The control cabinet of a palletizing robot needs its roof, operator's desk and back. An operator stands behind it and looks down on a touch panel.

Measure back from the partition and up from the deck. The roof meets the partition at 940 mm. The side frames leave 316 mm between them. The switchgear inside reaches 531 mm back and 665 mm up; the base ends at 673 mm.

To be mounted:
- touch panel, 280 × 214 mm, cut-out 244 × 180, four M4 screws at 262 × 196;
- six 22 mm buttons, the largest head Ø40;
- two signal lamps on top, M32;
- main switch, 22 mm; M20 mains gland;
- filter fan, cut-out 124 × 124, M5 screws at 140 × 140, duct Ø114 round a Ø44 hub. Its air must leave higher up through at least the duct's area.

The shell is welded to the partition, the side frames and a latch bar for the doors. Two M6 screws hold it to the deck from inside. It carries the 230 V main switch, so it must be earthed. 250 a year.

Roof, desk and back follow one line, so they can be one strip: 2 mm DC01, laser-cut with all its openings, folded three times, and powder coated once it is welded to its neighbours. That leaves no joint between roof, desk and back.

The back stands 633 mm behind the partition, about 100 mm clear of the switchgear and inside the base. From 710 mm up, the strip leans forward at 43° to the roof. This desk is 336 mm long, room for the 214 mm panel and a row of buttons below it. At 50 mm pitch the Ø40 stop head stays 15 mm clear of its Ø29 neighbour.

The fan sits low in the back. Above it, 44 slots of 56 × 5 mm give 12,100 mm², against 8,700 in the fan's duct. Clinch nuts take the fan's screws. At the foot, a 60 mm flange turns inward for the two deck screws. An M6 earth stud is welded inside the back, 80 mm above the deck, and masked before coating; a wire joins it to the deck's earth screw.

The part in CadQuery (millimetres):

```python
"""Rear shell. Roof, sloped desk and back in one strip.

Heights and depths below count from the floor and the base's front, with the deck at 135 and the partition at 917;
the finished part has its origin at the partition, on the deck."""

import math
import cadquery as cq

BASE_H = 135
SHEET, BEND_R = 2, 2
CAB_W = 320
CAB_SEAM = 917
CAB_BACK = 1550
ROOF_Z = 1075
SLOPE_Y = 1305
SLOPE_Z = 845
SLOPE = math.atan2(ROOF_Z - SLOPE_Z, CAB_BACK - SLOPE_Y)
SHEET_SCREW_X = 110
SILL = 60
SILL_SCREW_IN = 46
ROOF_GLAND = (80, 1191)
SCREEN_CUT = (244, 180)
SCREEN_SCREWS = (262, 196)
SCREEN_AT = 132
BUTTONS_AT = 285
BUTTON_PITCH = 50
ISOLATOR_Z, FAN_Z, FAN_CUT, FAN_SCREWS, MAINS_AT, VENTS_Z = 640, 340, 124, 140, (100, 215), 750
CLEAR = {3: 3.4, 4: 4.5, 5: 5.5, 6: 6.6, 8: 9, 10: 11, 12: 13.5}
CLINCH_HOLE = 6.4  # M5 self-clinching nut
SIDES = (1, -1)

# Section of the strip, from the sill round to the roof's front edge
back_y, roof_z = CAB_BACK - CAB_SEAM, ROOF_Z - BASE_H
slope_y, slope_z = SLOPE_Y - CAB_SEAM, SLOPE_Z - BASE_H
outer = [(back_y - SILL, 0), (back_y, 0), (back_y, slope_z), (slope_y, roof_z), (0, roof_z)]
inner = [
    (back_y - SILL, SHEET),
    (back_y - SHEET, SHEET),
    (back_y - SHEET, slope_z - SHEET * math.tan((math.pi / 2 - SLOPE) / 2)),
    (slope_y - SHEET * math.tan(SLOPE / 2), roof_z - SHEET),
    (0, roof_z - SHEET),
]

shell = cq.Workplane("YZ").polyline(outer + inner[::-1]).close().extrude(CAB_W / 2 - SHEET, both=True)
for corners, radius in ((outer[1:-1], BEND_R + SHEET), (inner[1:-1], BEND_R)):
    for y, z in corners:
        shell = shell.edges(cq.selectors.NearestToPointSelector((0, y, z))).fillet(radius)

# Faces seen from outside; heights on the back count from the floor
slope = cq.Workplane(
    cq.Plane(origin=(0, slope_y, roof_z), xDir=(-1, 0, 0), normal=(0, math.sin(SLOPE), math.cos(SLOPE)))
)
back = cq.Workplane(cq.Plane(origin=(0, back_y, -BASE_H), xDir=(-1, 0, 0), normal=(0, 1, 0)))
roof = cq.Workplane("XY", origin=(0, 0, roof_z))
sill = cq.Workplane("XY", origin=(0, 0, SHEET))

# Screen, with its screws
shell = (
    shell.copyWorkplane(slope)
    .center(0, -SCREEN_AT)
    .rect(*SCREEN_CUT)
    .cutBlind(-SHEET)
    .rarray(*SCREEN_SCREWS, 2, 2)
    .circle(CLEAR[4] / 2)
    .cutBlind(-SHEET)
)

# stop, start, pause, reset, and the brake release's selector and key
shell = (
    shell.copyWorkplane(slope)
    .center(0, -BUTTONS_AT)
    .rarray(BUTTON_PITCH, 1, 6, 1)
    .circle(22.5 / 2)
    .cutBlind(-SHEET)
)

# Fan, with its screws
shell = (
    shell.copyWorkplane(back)
    .center(0, FAN_Z)
    .rect(FAN_CUT, FAN_CUT)
    .cutBlind(-SHEET)
    .rarray(FAN_SCREWS, FAN_SCREWS, 2, 2)
    .circle(CLINCH_HOLE / 2)
    .cutBlind(-SHEET)
)

# Vents
shell = shell.copyWorkplane(back).center(0, VENTS_Z).rarray(70, 11, 4, 11).slot2D(56, 5).cutBlind(-SHEET)

# Isolator and mains gland
shell = (
    shell.copyWorkplane(back)
    .pushPoints([(0, ISOLATOR_Z)])
    .circle(22.5 / 2)
    .cutBlind(-SHEET)
    .pushPoints([(-MAINS_AT[0], MAINS_AT[1])])
    .circle(20.5 / 2)
    .cutBlind(-SHEET)
)

# Roof glands
shell = (
    shell.copyWorkplane(roof)
    .pushPoints([(side * ROOF_GLAND[0], ROOF_GLAND[1] - CAB_SEAM) for side in SIDES])
    .circle(32.5 / 2)
    .cutBlind(-SHEET)
)

# Cabinet screws through the sill
shell = (
    shell.copyWorkplane(sill)
    .pushPoints([(side * SHEET_SCREW_X, back_y - SILL_SCREW_IN) for side in SIDES])
    .circle(CLEAR[6] / 2)
    .cutBlind(-SHEET)
)

result = shell
```
